We need a fixed window for the end of a machine cabin, through which people watch the stations and which keeps their hands out.

The bay is 640 mm wide between posts and 640 mm high between a sill rail and a roof rail. All four have a slot facing the bay, 8.2 mm wide and 12.5 mm deep. The window is dropped in from above between the posts; then the roof frame is lowered over it. It should need no holes or screws. Posts and rails are aluminium. The roof frame's side rails lie on the posts and close the tops of their slots. Clip-on rubber gaskets on the window's upright edges take up the slots' play, with 2 mm of rubber behind each edge, and foam tape on its upper edge keeps it down.

Someone may push against the middle with 100 N, and it must not spring out of its slots. The hall can warm by 30 °C after assembly. Six a year, one for each cabin.

Held in four slots, the pane needs only the right overlap. It stands on the floor of the sill's slot and laps 10 mm into the other three, so it measures 660 × 662.5 mm. That leaves 2.5 mm on each side and above. The gaskets take 2 mm of it on each side, so 1 mm is left across the width. Acrylic grows about 1.4 mm over this length in 30 °C and the aluminium frame 0.5 mm, so the pane gains 0.9 mm on its frame and never jams. Above, the foam gives.

Thickness comes from the push. At 6 mm, the plate stiffness is about 63,000 N mm, and 100 N in the middle bows it by 0.0116 × 100 × 640² / 63,000 = 7.5 mm. That draws the edges in by less than 0.5 mm, against 10 mm of lap. A 3 mm sheet has an eighth of the stiffness. Six millimetres also enters the 8.2 mm slot freely.

The pane is laser cut from clear extruded sheet, at about 3 kg. Its two upper corners are notched 12 × 14 mm, which clears the roof's side rails by 2 mm beside them and 4 mm below.

The model, in CadQuery:

```python
"""End pane."""

import cadquery as cq

ROOF = 1730
MAIN_X, MAIN_LENGTH = 800, 720
PROFILE = 40
SLOT_DEPTH = 12.5
MAIN_W, MAIN_E = MAIN_X + PROFILE / 2, MAIN_X + MAIN_LENGTH - PROFILE / 2
MAIN_SILL = 1030
TOP_RAIL = ROOF - PROFILE / 2
END_BAY = MAIN_E - MAIN_W - PROFILE
FIXED_PANE_T = 6
PANE_LAP = 10
PANE_NOTCH = (12, 14)


def pane_size(bay, below, above):
    return bay + 2 * PANE_LAP, above - below - PROFILE + SLOT_DEPTH + PANE_LAP


def fixed_pane(*bay):
    """Stands on the floor of the lower rail's slot, and laps into the other three, with room to grow when it is warm."""
    width, height = pane_size(*bay)
    notches = (
        cq.Workplane("XY")
        .pushPoints([(0, height), (width, height)])
        .rect(2 * PANE_NOTCH[0], 2 * PANE_NOTCH[1])
        .extrude(FIXED_PANE_T)
        .edges("|Z")
        .fillet(4)
    )
    return cq.Workplane("XY").box(width, height, FIXED_PANE_T, centered=False).cut(notches)


result = fixed_pane(END_BAY, MAIN_SILL, TOP_RAIL)
```
